This handle releases a pluggable network module and then draws it out with up to 30 N; it swings forward by 90 degrees from upright, must stay shut by itself, and may be pinched with 7 N. From its hinge axis, it turns on two fixed stubs, 4.7 to 5.4 mm either side of the middle, of radius 1.0 with horizontal flats 1.2 apart, beside lugs that reach out to 6.775, 0.7 up and 0.7 ahead, with the module's face 2.3 behind. A latch lever's toe lies 0.7 below the axis and must go down by 1.2 when the handle is open; the toe has a window 1.4 wide, from 1.5 behind the axis to 0.1 ahead. A plug 11.9 wide passes from 2.5 to 9.35 above the axis, with a 6.3 wide tab above it that a thumb must reach. Fixed guides beside the tab, 5.95 out and 9.35 to 10.55 up, end 0.4 behind the axis and have notches of radius 0.65, centred 1.2 behind the axis and 6.425 out. Neighbouring modules leave 7.1 either side; 200,000 a year.

The plug and the thumb rule out a bar across the top, so there are two arms, each with a finger ear that ends 3.7 from the middle, clear of the tab. Between plug and neighbour there is only about 1.1, so an arm is 0.7 thick, which leaves it room to spring past the detent. A 7 N pinch, 8 above the knuckle, puts 56 N·mm on 3.0 x 0.7, or 230 MPa, so the material is 420 stainless, hardened. Metal injection moulding forms it whole, and gold over nickel finishes it.

The knuckles have keyholes whose 1.4 slots pass the stubs' flats only when the handle is upright. A tooth on the hinge bar then sits in the toe's window and stops it sliding off. Open, the slots lie across the flats and the bores carry the pull.

The cam reaches 1.9 from the axis and the closed flat lies at 0.7, which gives the toe its 1.2. A nub on each arm stands 0.25 proud and clicks into its guide's notch.

CAD program (CadQuery, mm):

```python
"""Bail. Its origin lies on the hinge's axis."""

import cadquery as cq

WIDTH = 13.55
JACK_H = 6.8
HALF = WIDTH / 2
EDGE_R = 0.25
CORNER_R = 0.2
PLAY = 0.05
RUN = 0.1
FACE = 65.3
GUIDE_L = 1.9
GUIDE_H = 1.2
JACK_FLOOR = 4.6
CEILING = JACK_FLOOR + JACK_H + PLAY
HINGE_X = 67.6
HINGE_Z = 2.1
LUG_R = 0.7
LUG_Y = 5.4
ARM_T, ARM_H, ARM_FOOT, ARM_HEAD = 0.7, 11.2, (-2.2, 0.9), (-1.7, 0.5)
GRIP_X, GRIP_Y = (0.4, 1.6), 3.7
KNUCKLE_R, KNUCKLE_Y, BAR_R = 1.7, 3.7, 0.7
CAM_L, CAM_T, CAM_W, CAM_R = 1.9, 0.9, 2.8, 0.4
NUB_X, NUB_R, NUB_H = -1.2, 0.6, 0.25  # detent: a nub on each arm clicks into a notch in its guide, at about 5 N
STUB_R = 1.0
STUB_FLATS = 1.2
STUB_L = 0.7
WEB_X = -1.4
WEB_TOP = 2.3
TOOTH_L, TOOTH_W = 1.5, 1.0
CHEEK = LUG_Y - RUN
GRIP_Z = CEILING - HINGE_Z
NUB_Y = HALF - ARM_T - NUB_H + NUB_R


def across(y):
    """The plane of a side view, at y; it faces -y."""
    return cq.Workplane("XZ", origin=(0, y, 0))


def span(y, depth, x0, x1, z0, z1):
    """A block between four edges of the side view, from y towards -y."""
    return across(y).moveTo((x0 + x1) / 2, (z0 + z1) / 2).rect(abs(x1 - x0), abs(z1 - z0)).extrude(depth)


arm = (
    across(HALF)
    .polyline([
        (ARM_FOOT[0], LUG_R + RUN), (ARM_FOOT[1], LUG_R + RUN), (ARM_FOOT[1], KNUCKLE_R), (ARM_HEAD[1], GRIP_Z),
        (ARM_HEAD[1], ARM_H), (ARM_HEAD[0], ARM_H),
    ])
    .close()
    .extrude(ARM_T)
    .edges("<X").fillet(CORNER_R)
    .faces(">Z").edges("<X").fillet(CORNER_R)
)

grip = span(HALF, HALF - GRIP_Y, *GRIP_X, GRIP_Z, ARM_H).edges("|Y and >X").fillet(EDGE_R)

# a rib that stops the closed bail on its guide, as a pad
rib = span(HALF, HALF - LUG_Y, FACE + GUIDE_L - HINGE_X, GRIP_X[0], GRIP_Z, GRIP_Z + GUIDE_H)

# nub of the detent
nub = (
    cq.Workplane("XY", origin=(NUB_X, NUB_Y, GRIP_Z))
    .circle(NUB_R)
    .extrude(GUIDE_H)
    .intersect(span(HALF - ARM_T, HALF - ARM_T, ARM_FOOT[0], 0, GRIP_Z, GRIP_Z + GUIDE_H))
)

# knuckle; where it reaches over the lug, it stops the open bail
knuckle_l = HALF - ARM_T - KNUCKLE_Y
knuckle = (
    across(HALF - ARM_T)
    .circle(KNUCKLE_R)
    .extrude(knuckle_l)
    .union(span(HALF - ARM_T, knuckle_l, WEB_X, ARM_FOOT[1], 0, WEB_TOP))
)

bail = (
    arm.union(grip).union(rib).union(nub).union(knuckle)
    # room for the lug
    .cut(span(HALF, HALF - CHEEK, -2 * KNUCKLE_R, 2 * KNUCKLE_R, -2 * KNUCKLE_R, LUG_R))
    # the keyhole's bore also notches the arm's foot
    .cut(across(HALF).circle(STUB_R + RUN).extrude(HALF - CHEEK + STUB_L))
    # the keyhole's slot
    .cut(span(CHEEK, STUB_L, -KNUCKLE_R, 0, -STUB_FLATS / 2 - RUN, STUB_FLATS / 2 + RUN))
    .mirror("XZ", union=True)
)

bar = across(0).circle(BAR_R).extrude(KNUCKLE_Y, both=True)
cam = span(CAM_W / 2, CAM_W, 0, CAM_L, -BAR_R, CAM_T - BAR_R).edges("|Y and >X").fillet(CAM_R)
tooth = span(TOOTH_W / 2, TOOTH_W, -BAR_R, 0, -TOOTH_L, 0).edges("|Y and <Z").fillet(CORNER_R)

result = bail.union(bar).union(cam).union(tooth)
```
